An 80 mm stator stack is built from these sheets, 320,000 a year at 2,000 motors. All must be identical, though each is turned slightly against the last, so that the stack twists by 20 degrees, one slot, from end to end.

- Inside: a six-pole rotor, 54.8 mm over its bandage, needing 0.6 mm of air.
- Outside: an aluminium body bored to between 99.975 and 100.010 mm and fitted hot. It must grip the stack up to 90 °C.
- A 4 mm pin through the body, reaching in to 48 mm from the axis, stops the stack from turning if it gets hotter still.
- Winding: three phases, wound through the slot mouths.

Torque peaks at 7.5 Nm and reverses. Losses matter, as there is no fan.

At 320,000 a year a progressive die is the obvious tool. The sheet is 0.5 mm M400-50A strip, coated with bonding varnish so that the stack needs no rivets or welds.

Six poles and three phases give 18 slots, one for each phase and pole. The teeth are 5 mm wide with parallel sides. The ring behind the slots is 9 mm, against the 7.5 mm of tooth that feeds each half pole. Slot mouths of 2.2 mm let the wire in.

The bore is 56 mm. The outside is 100.09 mm, at least 0.08 mm over the body's bore. Aluminium outgrows steel by about that much over 70 K, so the grip lasts to 90 °C.

A notch 4.3 mm wide reaches in to 47.7 mm for the pin. It lies over a tooth, where the iron is deepest. During stacking the same notch rides on a helical key, which sets the twist.

The model, in build123d:

```python
"""Stator lamination."""

import math
from build123d import *

STACK_FIT = 0.09
STATOR_D = 100
STATOR_BORE = 56
LAMINATION_T = 0.5
LAMINATION_D = STATOR_D + STACK_FIT
PIN_L = 8
NOTCH_W = 4.3
NOTCH_FLOOR = 47.7
SLOTS, SLOT_MOUTH, SLOT_NECK_R, SLOT_TOP_R, SLOT_FOOT_R, TOOTH_W, SLOT_CORNER = 18, 2.2, 29, 30.2, 41, 5, 1.5


def tan(degrees):
    return math.tan(math.radians(degrees))


def outline(points, plane=Plane.XY):
    """A closed sketch through points (u, v), or (u, v, radius) where the corner is rounded."""
    area = sum(a[0] * b[1] - a[1] * b[0] for a, b in zip(points, [*points[1:], points[0]]))
    with BuildSketch(plane) as sketch:
        Polygon(*[p[:2] for p in (points if area > 0 else points[::-1])], align=None)
        for radius in {p[2] for p in points if len(p) > 2}:
            fillet([v for v in sketch.vertices() if any(p[2:] == (radius,) and math.dist(p[:2], (v.X, v.Y)) < 1e-5 for p in points)], radius)
    return sketch.sketch


def slot_outline(inset=0):
    """One stator slot along +X between parallel teeth; with an inset, the copper in it."""
    def half(u):
        return u * tan(180 / SLOTS) - (TOOTH_W / 2 + inset) / math.cos(math.pi / SLOTS)

    mouth = [] if inset else [(STATOR_BORE / 2 - 1.5, SLOT_MOUTH / 2), (SLOT_NECK_R, SLOT_MOUTH / 2)]
    side = [*mouth, (SLOT_TOP_R + inset, half(SLOT_TOP_R + inset)), (SLOT_FOOT_R - inset, half(SLOT_FOOT_R - inset), SLOT_CORNER)]
    return [(u, -v, *r) for u, v, *r in side] + side[::-1]


with BuildPart() as sheet:
    with BuildSketch():
        Circle(LAMINATION_D / 2)
        Circle(STATOR_BORE / 2, mode=Mode.SUBTRACT)
        slot = outline(slot_outline())
        with PolarLocations(0, SLOTS):
            add(slot, mode=Mode.SUBTRACT)
        with Locations((0, NOTCH_FLOOR)):  # over a tooth; it rides on the stacking jig's helical key, and later takes the body's pin
            Rectangle(NOTCH_W, PIN_L, align=(Align.CENTER, Align.MIN), mode=Mode.SUBTRACT)
    extrude(amount=LAMINATION_T)

result = sheet.part
```
